Three small vacuum ejectors sit on short air tubes on top of a robot arm. The tubes should carry only air, so the ejectors need a support. 1,000 a year.

Datum: the arm cover's top, under the first ejector's port; x the way the ejectors lean, z up, mm.
- Ejectors: 12.8 across, 42 long, parallel, leaning 48° from upright. Lower ends: first (8.6, 0, 23.7), second (-8.2, -6.5, 23.7), third (14.2, 15.9, 50.5).
- M3 threads under the cover's top at (22.6, -17.0) and (19.4, -8.6).
- A conduit fitting, 35 across, stands at (2, -33.5).
- Each ejector with its hanging tube pulls with about 0.5 N as the arm swings.
- A fitter must be able to free an ejector with hand tools.

Between the first and the third ejector there is a gap of just over 3 mm, seen along the lean. A 3 mm sheet fills it, so one blade serves both sides. S235, laser cut, bent once and painted, is enough for forces of 0.5 N.

The foot lies flat on the cover's top and takes the two screws. The blade rises from it 8 mm wide and grows two fingers, each 6 mm wide, at the ejectors' own slope. One lies along the first ejector, the other along the third, and each ends 27 mm up its ejector from the lower end. The first finger stands 13 to 18 mm out of the blade, the other 20 to 26 mm.

Cable ties go round fingers and ejectors. The second ejector lies close beside the first, so one tie holds both. To free an ejector, the fitter cuts a tie. The inside radius of the bend equals the sheet's thickness.

The model, in build123d:

```python
"""Ejector stay. It stands in front of the conduit and carries the ejectors, so that their tubes carry only air.

Here x runs along the arm from the elbow's axis, and z up from the arm's underside. The brief's datum lies at (32, -10, 218),
its x turned 249 degrees anticlockwise from this one, seen from above.
"""

import math
from build123d import *

CUT = Mode.SUBTRACT
CENTRE = [(0, 0)]
CLEARANCE = {3: 3.4, 4: 4.5, 5: 5.5, 6: 6.6, 8: 9}


def polar(r, angle, x=0):
    return x + r * math.cos(math.radians(angle)), r * math.sin(math.radians(angle))


def grid(xs, ys):
    return [(x, y) for x in xs for y in ys]


def pair(half, middle=0):
    return middle - half, middle + half


def at_plane(plane, spots):
    return [tuple(plane.from_local_coords((x, y, 0))) for x, y in spots]


LINK_1 = 225
J1 = 75
J2 = -109
LIMB_H = 29
UNION_H = 10
TABLE_T = 10
RISER_H = 74.5
BASE_H = 134
SHOULDER_GAP = 3
ELBOW_GAP = 4
COVER_TOP = 218
SHELL = 2.5
BLADE_SPOTS = grid((8, 17), [-25])
BRACKET_T = 3
BRACKET_TOP = COVER_TOP - SHELL
ARM_UNIONS = [(32, -10), (32, 8), (49, -10)]
EJECTOR_D = 12.8
STUB_R = 19
STUB_BENDS = (48, 48, 12)
STUB_HEADING = 249
THROTTLE_OUTLET, THROTTLE_STEM = Pos(6, 0, 20) * Rot(0, STUB_BENDS[0] - STUB_BENDS[2], 0), 9
BLADE = Plane(Pos(*ARM_UNIONS[0], COVER_TOP) * Rot(0, 0, STUB_HEADING) * Pos(0, EJECTOR_D / 2 + BRACKET_T) * Rot(90, 0, 0))
BLADE_XS = (9, 17)
FINGER_W = 6
FINGER_L = 27
BLADE_FOOT = [(3, -30, 4), (24, -30, 3), *((x, y, 0) for x, y, _ in at_plane(BLADE.offset(2 * BRACKET_T), grid(BLADE_XS[::-1], [0]))), (3, -20, 4)]


def rounded_corners(corners):
    """For each corner (x, y, radius): where its arc starts, its middle, where it ends, and the radius, negative in a right turn."""
    arcs = []
    for k, (x, y, r) in enumerate(corners):
        here = Vector(x, y)
        back, ahead = ((Vector(*corners[i][:2]) - here).normalized() for i in (k - 1, (k + 1) % len(corners)))
        half = math.acos(back.dot(ahead)) / 2
        middle = here + (back + ahead).normalized() * (r / math.sin(half) - r)
        arcs.append((here + back * (r / math.tan(half)), middle, here + ahead * (r / math.tan(half)), math.copysign(r, ahead.cross(back).Z)))
    return arcs


def outline(corners, plane=Plane.XY):
    arcs = rounded_corners(corners)
    with BuildSketch(plane) as sketch:
        with BuildLine():
            for (start, middle, end, r), (following, *_) in zip(arcs, arcs[1:] + arcs[:1]):
                if r:
                    ThreePointArc(start, middle, end)
                if (following - end).length > 1e-6:
                    Line(end, following)
        make_face()
    return sketch.sketch


def prism(corners, z0, z1, mode=Mode.ADD, draft=0, plane=Plane.XY):
    """An outline extruded from z0 to z1, narrowing by its draft."""
    return extrude(outline(corners, plane.offset(z0)), z1 - z0, taper=draft, mode=mode)


def disc(d, z0, z1, mode=Mode.ADD, spots=CENTRE, plane=Plane.XY):
    with BuildSketch(plane.offset(z0)) as sketch:
        with Locations(*spots):
            Circle(d / 2)
    extrude(sketch.sketch, z1 - z0, mode=mode)


def stub_end(bend):
    """Where a bent stub of tube enters the next fitting."""
    return Pos(STUB_R, 0, 0) * Rot(0, bend, 0) * Pos(-STUB_R, 0, 19 - STUB_R * math.radians(bend))


def blade_side():
    """The stay's blade above its bend, with a finger along the first ejector and one along the third."""
    (rear, front), ahead = BLADE_XS, Vector(polar(1, 90 - STUB_BENDS[0]))
    corners = [(rear, 2 * BRACKET_T, 0), (front, 2 * BRACKET_T, 0)]
    for ejector, back in ((EJECTORS[0], front), (EJECTORS[2], rear)):
        mouth = BLADE.to_local_coords((ARM.inverse() * ejector).position)
        under, over = (mouth + polar(side, 180 - STUB_BENDS[0]) for side in pair(FINGER_W / 2))
        points = (under + ahead * ((front - under.X) / ahead.X), under + ahead * FINGER_L, over + ahead * FINGER_L, over + ahead * ((back - over.X) / ahead.X))
        corners += [(point.X, point.Y, BRACKET_T / 2) for point in points]
    return corners


def up(z, x=0, y=0):
    return Pos(x, y, z)


BASE = up(TABLE_T + RISER_H)
LINK = BASE * up(BASE_H + SHOULDER_GAP) * Rot(0, 0, J1)
ARM = LINK * up(LIMB_H + ELBOW_GAP, LINK_1) * Rot(0, 0, J2)
USER_PANEL = ARM * up(BRACKET_TOP)
ARM_PORTS = [USER_PANEL * Pos(*spot) for spot in ARM_UNIONS]
STUBS = [place * up(UNION_H) * Rot(0, 0, STUB_HEADING) for place in ARM_PORTS]
STUB_ENDS = [place * stub_end(bend) for place, bend in zip(STUBS, STUB_BENDS)]
EJECTORS = [*STUB_ENDS[:2], STUB_ENDS[2] * THROTTLE_OUTLET * up(THROTTLE_STEM)]

t, section = BRACKET_T, Plane(BLADE.origin, x_dir=BLADE.z_dir, z_dir=-BLADE.x_dir)
with BuildPart() as stay:
    prism(BLADE_FOOT, COVER_TOP, COVER_TOP + t)
    prism([(0, 0, 2 * t), (2 * t, 0, 0), (2 * t, t, 0), (t, t, t), (t, 2 * t, 0), (0, 2 * t, 0)], -BLADE_XS[1], -BLADE_XS[0], plane=section)
    prism(blade_side(), 0, t, plane=BLADE)
    disc(CLEARANCE[3], COVER_TOP, COVER_TOP + t, CUT, BLADE_SPOTS)

result = stay.part
```
